The rear wheels of a small scooter are moulded in glass-filled nylon and driven by a keyed steel shaft. Design the piece between shaft and nylon.

Measure along the axle from the wheel's centre plane, outward positive. The shaft is 17 mm in diameter, with a shoulder at -21 mm. Its 5 × 5 × 20 mm key stands 10.5 mm from the axis at its top. A washer and locknut clamp the piece at +5 mm. The nylon hub round it is 37.4 mm in diameter at its smallest.

A skidding tyre puts up to 45 Nm through the joint, in both directions. The wheel must not creep along the axle. Wet roads; 24,000 a year.

At the shaft's surface 45 Nm is 5.3 kN. The key bears on about 2 × 20 mm, so the pressure is 132 MPa, too much for nylon. The keyway therefore has to be in steel, and the torque has to reach the nylon over a larger area.

Nine teeth do that. They rise from 29.5 to 33 mm diameter over a length of 20 mm, which spreads the load to about 9 MPa.

The toothed band stops 3 mm short of each end. Nylon closes over both its faces and holds the insert along the axle. The 26 mm body runs the full 26 mm between shoulder and washer, so the nut clamps steel and not plastic.

Bore, keyway and teeth all run along the axis, so the part is pressed and sintered in one go, with no broaching. The bore is 17.04 mm and the keyway 5.02 mm wide. The steel is blackened.

The model, in FreeCAD:

```python
"""Hub insert."""

import FreeCAD as App
import Part
from FreeCAD import Vector

HUB_IN = -21
HUB_OUT = 5
INSERT_D, INSERT_ROOT, INSERT_TIP, INSERT_TEETH, INSERT_BAND = 26, 29.5, 33, 9, (HUB_IN + 3, HUB_OUT - 3)


def insert_teeth(start, end):
    tooth = Part.makeBox((INSERT_TIP - INSERT_D) / 2, 5, end - start, Vector(INSERT_D / 2, -5 / 2, start))
    tooth = tooth.makeFillet(1, [e for e in tooth.Edges if e.BoundBox.ZLength > 1])
    teeth = [tooth.rotated(Vector(0, 0, 0), Vector(0, 0, 1), i * 360 / INSERT_TEETH) for i in range(INSERT_TEETH)]
    return Part.makeCylinder(INSERT_ROOT / 2, end - start, Vector(0, 0, start)).multiFuse(teeth)


def insert_body():
    body = Part.makeCylinder(INSERT_D / 2, HUB_OUT - HUB_IN, Vector(0, 0, HUB_IN))
    return body.fuse(insert_teeth(*INSERT_BAND))


def keyed_bore(start, end):
    """For the 17 mm half shaft and its 5 x 5 key, DIN 6885."""
    bore = Part.makeCylinder(17.04 / 2, end - start, Vector(0, 0, start))
    key = Part.makeBox(10.8 - 7, 2 * 2.51, end - start, Vector(7, -2.51, start))
    return bore.fuse(key)


result = insert_body().cut(keyed_bore(HUB_IN, HUB_OUT)).removeSplitter()
Part.show(result)
```
